- Joins three vacuum tubes on the roof of a wafer transport's pneumatics bay: the supply, the branch to a vacuum switch, and the tube to the vacuum fork.
- Datum: the supply hole's axis on top of the roof; x right.
- The roof is 6 mm thick, with its front edge 7.5 mm ahead of the datum. It has 10.5 mm holes at x 0 for the supply and x 22 for the switch, and M3 threads at x 32.5 and 38.5.
- Supply and switch fittings hang down through those holes. The fork's tube leaves to the left, above the roof. All three fittings are M5 with 3 mm of thread.
- Both lower tubes are fitted while the block is loose, then fed down through the roof. It must lift off again for their renewal.
- The switch should read the pressure on the fork's side of an orifice in the supply fitting.
- -60 kPa, cleanroom, 20 to 25 °C; 60 a year.

Three tubes meet here, so one gallery does the work. It is a 4.2 mm drilling from the left end that crosses two ports in the underside. Its mouth is the fork's port, so nothing has to be plugged. The block is milled from 6061, 50 x 13 x 12 mm.

The order of the ports matters. Air flows from the left end to the supply port. The switch's port lies beyond that, at the blind end, where nothing flows, so the switch reads the gallery's pressure.

The gallery's axis is 6.5 mm up. Its lower edge is then at 4.4 mm, above the 3 mm of thread on the lower fittings, and 3.4 mm of metal remains over it.

Both M3 screws stand at the right, past the end of the gallery, and are driven from above. Once the two lower tubes are unplugged at their far ends, two screws free the block with them still attached. At 13 mm wide it covers the 10.5 mm roof holes and stays 1 mm behind the roof's edge.

CAD program (CadQuery, mm):

```python
"""Junction block. The origin is the middle of its underside, 17 mm to the right of the brief's datum."""

import cadquery as cq

PITCH = {2: 0.4, 2.5: 0.45, 3: 0.5, 4: 0.7, 5: 0.8, 6: 1, 10: 1}
CLEARANCE = {2: 2.4, 2.5: 2.9, 3: 3.4, 4: 4.5, 5: 5.5, 6: 6.6}
PORT_DRILL = {3: 2.5, 5: 4.2}

JUNCTION = (50, 13, 12)
JUNCTION_TAP = 4.5
JUNCTION_IN, JUNCTION_SENSE = (-17, 0, 0), (5, 0, 0)
JUNCTION_OUT = (-JUNCTION[0] / 2, 0, 6.5)
JUNCTION_SCREWS = [(x, 0) for x in (15.5, 21.5)]


def tap(m, depth, drill_d, drill_depth):
    """A tapped hole with its drill point, from the origin up along z."""
    return (
        cq.Workplane("XZ")
        .polyline([
            (0, 0),
            (m / 2, 0),
            (m / 2, depth),
            (drill_d / 2, depth),
            (drill_d / 2, drill_depth),
            (0, drill_depth + 0.3 * drill_d),
        ])
        .close()
        .revolve(360, (0, 0, 0), (0, 1, 0))
    )


length, width, height = JUNCTION
junction = cq.Workplane("XY").box(length, width, height, centered=(True, True, False))

# M5 ports
port = tap(5, JUNCTION_TAP, 5 - PITCH[5], JUNCTION_TAP + 2 * PITCH[5])
gallery = tap(5, JUNCTION_TAP, PORT_DRILL[5], JUNCTION_SENSE[0] - JUNCTION_OUT[0] - 1)
junction = (
    junction
    .cut(gallery.rotate((0, 0, 0), (0, 1, 0), 90).translate(JUNCTION_OUT))
    .cut(port.translate(JUNCTION_IN))
    .cut(port.translate(JUNCTION_SENSE))
)

# Clearance holes for the screws
junction = (
    junction.faces(">Z")
    .workplane(origin=(0, 0, height))
    .pushPoints(JUNCTION_SCREWS)
    .hole(CLEARANCE[3])
)

result = junction
```
